A signal tower's sounder is a thin piezo disc that sits on top of an upright circuit board. This part carries the disc. Heights are from the board's top edge; x runs along the board and y across it, from the axis.

- Board: 21 mm wide, 1.6 mm thick, centred on the axis.
- Disc: brass, 20 mm across and 0.2 mm thick, its underside at 3.9 mm. A ceramic layer 14 mm across and 0.2 mm thick is beneath it. Only the outer 1 mm of the brass may be supported from below.
- A cup 20 mm across clamps the disc from above and has to be centred with it.
- Two leads, 0.8 mm thick, leave the disc's underside at y = -4 and -7.5 mm and go down to the board.
- A cover with a 21.5 mm bore turns round the assembly and drags on it with 0.03 N·m.
- Parts on the board stay 5 mm below its edge.
- 20,000 needed yearly.

The disc must bend freely, so it rests on a ledge that touches only its outer 1 mm. Below it the part is hollow for 2.7 mm, down to a floor 1.2 mm thick. A lip of 20.1 mm bore rises 0.6 mm above the ledge: the disc takes 0.2 mm of that and the cup is centred by the rest.

Under the floor a ring reaches 4 mm down over the board, with a 1.9 mm slot across it. The slot takes the cover's drag, and adhesive holds the part on the board's edge. The outside is 21.2 mm at most, so the cover clears it by 0.15 mm all round, but only if the part is centred. The slot is open at both ends, as the board leaves only 0.1 mm there, too little for a wall. The part could therefore slide along the board, and more than 0.15 mm off centre it would rub on the cover. So I have the two glued inside an acetal sleeve of 21.3 mm bore, to which the adhesive hardly sticks. That leaves the pair at least 0.1 mm all round in the cover's 21.5 mm.

The leads pass through one slot in the floor, 5.1 × 2 mm, lying wholly in front of the board. Everything draws along the axis, so I mould it in polycarbonate with a straight-pull tool, gated on the ring's end to keep the ledge flat.

The part in CadQuery (millimetres):

```python
"""Resonator back. Sits on the sounder board's top edge; its lip locates the diaphragm and the cup."""

from math import radians, tan
import cadquery as cq

DRAFT, DEEP_DRAFT = 1, 0.5  # degrees, on short and on long walls
PLAY, LEAD_IN = 0.1, 0.3
SPINE_R = 10.6
GRIP_R = 8.8
GRIP_H = 4
DISC_D = 20
CASE_T, BACK_H, LIP_H, LEAD_SLOT_W, LEAD_YS = 1.2, 3.9, 0.6, 2, (-7.5, -4)
BOARD_T = 1.6
LEAD_D = 0.8
GUIDE_W = BOARD_T + 3 * PLAY
LEAD_SLOT_Y = sum(LEAD_YS) / 2


def lean(height, angle=DRAFT):
    return height * tan(radians(angle))


def skirt():
    """Corners of the ring that stands over a board's top edge, which lies at z = 0."""
    return [(0, 0), (GRIP_R, 0), (GRIP_R + lean(GRIP_H), -GRIP_H), (SPINE_R, -GRIP_H)]


def board_slot():
    """The slot across such a ring, with its lead-in."""
    mouth = GUIDE_W / 2 + lean(GRIP_H)
    side = [(GUIDE_W / 2, 0), (mouth, 2 * LEAD_IN - GRIP_H), (mouth + LEAD_IN, -GRIP_H)]
    return (
        cq.Workplane("YZ")
        .polyline(side + [(-y, z) for y, z in side[::-1]])
        .close()
        .extrude(SPINE_R + 1, both=True)
    )


top, lip_r, rim_r = BACK_H + LIP_H, DISC_D / 2 + PLAY / 2, DISC_D / 2 - 1
back = (
    cq.Workplane("XZ")
    .polyline([
        *skirt(), (SPINE_R - lean(top + GRIP_H, DEEP_DRAFT), top), (lip_r + lean(LIP_H), top), (lip_r, BACK_H),
        (rim_r, BACK_H), (rim_r - lean(BACK_H), CASE_T), (0, CASE_T)])
    .close()
    .revolve(360, (0, 0), (0, 1))
)
# inner corners on both sides of the case wall
back = back.edges("%CIRCLE").filter(lambda e: -0.1 < e.Center().z < CASE_T + 0.1).fillet(0.4)
back = back.cut(board_slot())  # open at both ends: a sleeve of 21.3 bore centres part and board while they are glued

# way for the two leads
lead_slot = (
    cq.Workplane("XY")
    .center(0, LEAD_SLOT_Y)
    .slot2D(LEAD_YS[1] - LEAD_YS[0] + 2 * LEAD_D, LEAD_SLOT_W, 90)
    .extrude(CASE_T)
)

result = back.cut(lead_slot)
```
